- Front half of the ball in a toy robot's shoulder, on which the arm lifts sideways. The datum is the ball's centre.
- Rear half: meets it on the upright plane through the centre. Its tube, 7 mm across, ends 3.15 mm ahead of that plane, with a 4.6 mm socket, 1 mm deep, and a 2.4 mm through-hole.
- Arm link: 4 mm thick, centred on that plane, turning on the tube. With the arm down, it leaves the ball between 71° and 18° below level; it lifts by 78°.
- A rubber ring, 7 × 1.5 mm, ahead of the link, must be squeezed to 1.15 mm.
- Body side: a cup, 41 mm across, with a flat floor 8.4 mm inboard and a 2.4 mm hole 13 mm forward of the centre.
- The upper arm sweeps round outside at a radius of 20.65 mm.
- Loads: 6.4 N when the toy hangs by one hand, and 100 mN·m of forced swing.
- Both shoulders need one: 200,000 a year.

One mould can serve both shoulders if the half also works upside down. Turned over for the other side, its link leaves above level, so the slot must be symmetrical. I run it from 78° below level to 78° above. It is 2.3 mm deep in this half, which clears half of the link by 0.3 mm.

The dome has a radius of 20.3 mm, which leaves 0.2 mm in the cup and 0.35 mm under the upper arm. It is ABS with a 1.5 mm wall.

A 4.4 mm boss on the axis enters the rear tube's socket and takes a tapping screw from behind. Round it, a ring-shaped seat lies 3.15 mm ahead of the parting. The link's face is at 2 mm, so the rubber is squeezed to 1.15 mm.

The base is flat and sits on the cup's floor. A block behind it holds the pilot for the cup's screw, 13 mm forward. That hole and the flat need one slide. The gate must be trimmed flush, as the gaps are small.

CAD program (build123d, mm):

```python
"""Shoulder ball front, as it stands in the left shoulder: the ball's centre lies at (50, 0, 214), +X points away from the body, -Y forward and +Z up."""

import math
from functools import cache
from typing import NamedTuple
from build123d import *

WALL = 1.8
COVER_WALL = 1.5
DRAFT = 1
PIN_DRAFT = 0.7
PILOT, CLEAR, BOSS, WELL, TUBE, SEAT, SPIGOT = 1.7, 2.4, 4.4, 4.8, 7, 1.6, 1  # for tapping screws of 2.2
PLAY = 0.2


class Screw(NamedTuple):
    """A screw between two halves: its place across the split axis, the face on which they meet, and the thickness of a plate pinched there."""

    at: tuple
    face: float
    plate: float = 0


SHOULDER, BALL_X, BALL_R = (0, 214), 50, 20.3
RING_FLOOR = 41.6
RING_SCREW = 13
LINK_THICK = 4
PLANES = {"x": Plane.YZ, "y": Plane.XZ, "z": Plane.XY}
REACH = 55


def spot(axis, at, h):
    u, v = at
    return Vector({"x": (h, u, v), "y": (u, h, v), "z": (u, v, h)}[axis])


def polar(at, radius, angle):
    return at[0] + radius * math.cos(math.radians(angle)), at[1] + radius * math.sin(math.radians(angle))


def outline(points):
    """A face through corners (u, v) or (u, v, radius)."""
    with BuildSketch() as sketch:
        with BuildLine():
            FilletPolyline([p[:2] for p in points], radius=[p[2] if len(p) > 2 else 0 for p in points], close=True)
        make_face()
    return sketch.face()


def rectangle(u0, u1, v0, v1, radius=0):
    (u0, u1), (v0, v1) = sorted((u0, u1)), sorted((v0, v1))
    return outline([(u0, v0, radius), (u1, v0, radius), (u1, v1, radius), (u0, v1, radius)])


def slab(axis, face, a, b, draft=0):
    """A face drawn at a, carried to b, and narrowing on the way by the draft."""
    laid = Pos(spot(axis, (0, 0), a)) * (PLANES[axis] * face)
    way = spot(axis, (0, 0), b - a)
    if not draft:
        return Solid.extrude(laid, way)
    return Solid.extrude_taper(laid if laid.normal_at().dot(way) > 0 else -laid, way, draft)


def rod(axis, at, d, a, b, draft=0):
    """A round of diameter d at a that widens toward b by the draft."""
    plane = Plane(spot(axis, at, a), x_dir=spot(axis, (0.8, 0.6), 0), z_dir=spot(axis, (0, 0), b - a))
    if not draft:
        return Solid.make_cylinder(d / 2, abs(b - a), plane)
    return Solid.make_cone(d / 2, d / 2 + abs(b - a) * math.tan(math.radians(draft)), abs(b - a), plane)


def turned(axis, at, profile, start=0, angle=360):
    """A profile of (radius, place along the axis) turned about that axis."""
    corners = [spot(axis, polar(at, r, start), h) for r, h in profile]
    return Solid.revolve(Face(Wire.make_polygon(corners)), angle, Axis(spot(axis, at, 0), PLANES[axis].z_dir))


def cored(axis, at, mouth, floor):
    """The drafted hole for a tapping screw."""
    return rod(axis, at, PILOT + 0.1, mouth - math.copysign(0.2, floor - mouth), floor, -PIN_DRAFT)


def screw_well(axis, screw, side):
    """The tube of a screw's well, the well in it, and the socket in its end that locates the other half's boss."""
    at, face, plate = screw
    wide = WELL / 2 + REACH * math.tan(math.radians(DRAFT))
    profile = [(0, -0.2), (CLEAR / 2, -0.2), (CLEAR / 2, SEAT), (WELL / 2, SEAT), (wide, SEAT + REACH), (0, SEAT + REACH)]
    return (rod(axis, at, TUBE, face - side * SPIGOT * (not plate), face + side * REACH, DRAFT), turned(axis, at, [(r, face + side * h) for r, h in profile], 37),
            [] if plate else [rod(axis, at, BOSS + PLAY, face, face - side * (SPIGOT + 0.3), 3)])


BALL_SCREW = Screw((BALL_X, SHOULDER[1]), -LINK_THICK / 2 - 0.15)


def ball(radius, base):
    """The whole of the shoulder's ball: a dome on a short drum whose flat end lies at base."""
    z = SHOULDER[1]
    with BuildPart() as part:
        with BuildSketch():
            with BuildLine():
                Polyline((BALL_X + radius, 0), (base, 0), (base, radius), (BALL_X, radius))
                CenterArc((BALL_X, 0), radius, 0, 90)
            make_face()
        revolve(axis=Axis.X)
    return Pos(0, 0, z) * part.part


def ball_features(side):
    """The room in a half of the ball, what is open to the outside, and what to the parting."""
    at, face, _ = BALL_SCREW
    y = lambda h: side * h
    room = ball(BALL_R - COVER_WALL, RING_FLOOR) - slab("y", rectangle(30, RING_FLOOR + WALL + 0.4, 180, 250), y(25), y(-25), DRAFT)
    ribs = [slab("y", rectangle(35, 48.4, at[1] - 2.4, at[1] + 2.4), y(22), y(8), DRAFT)]
    slot = slab("y", outline([at, *(polar(at, 40, angle) for angle in (-78, -30, 30, 78))]), y(-1), y(LINK_THICK / 2 + 0.3)) - rod("y", at, 20, -5, 5)
    if side > 0:
        tube, well, socket = screw_well("y", BALL_SCREW, side)
        return room.cut(*ribs, tube, rod("y", at, 9.8, LINK_THICK / 2, 25, DRAFT)), [well], [slot, *socket]
    seat = turned("y", at, [(3.8, face - SPIGOT), (5.2, face - SPIGOT), (5.6, -25), (3.4, -25)])
    return room.cut(*ribs, seat, rod("y", at, BOSS, face, -25, DRAFT)), [], [slot, cored("y", at, face, face - 14)]


def ball_half(side):
    room, outside, inside = ball_features(side)
    with BuildPart() as half:
        add(ball(BALL_R, RING_FLOOR))
        add(slab("y", rectangle(0, 100, 180, 250), 0, -side * 30), mode=Mode.SUBTRACT)
        if side > 0:
            add(rod("y", BALL_SCREW.at, TUBE, BALL_SCREW.face - SPIGOT, 1, DRAFT))
        add(room, mode=Mode.SUBTRACT)
        add([*outside, *inside, rod("x", (side * RING_SCREW, SHOULDER[1]), PILOT, RING_FLOOR - 1, 47)], mode=Mode.SUBTRACT)
    return half.part


@cache
def make_shoulder_ball_front():
    return ball_half(-1)


result = make_shoulder_ball_front()
```
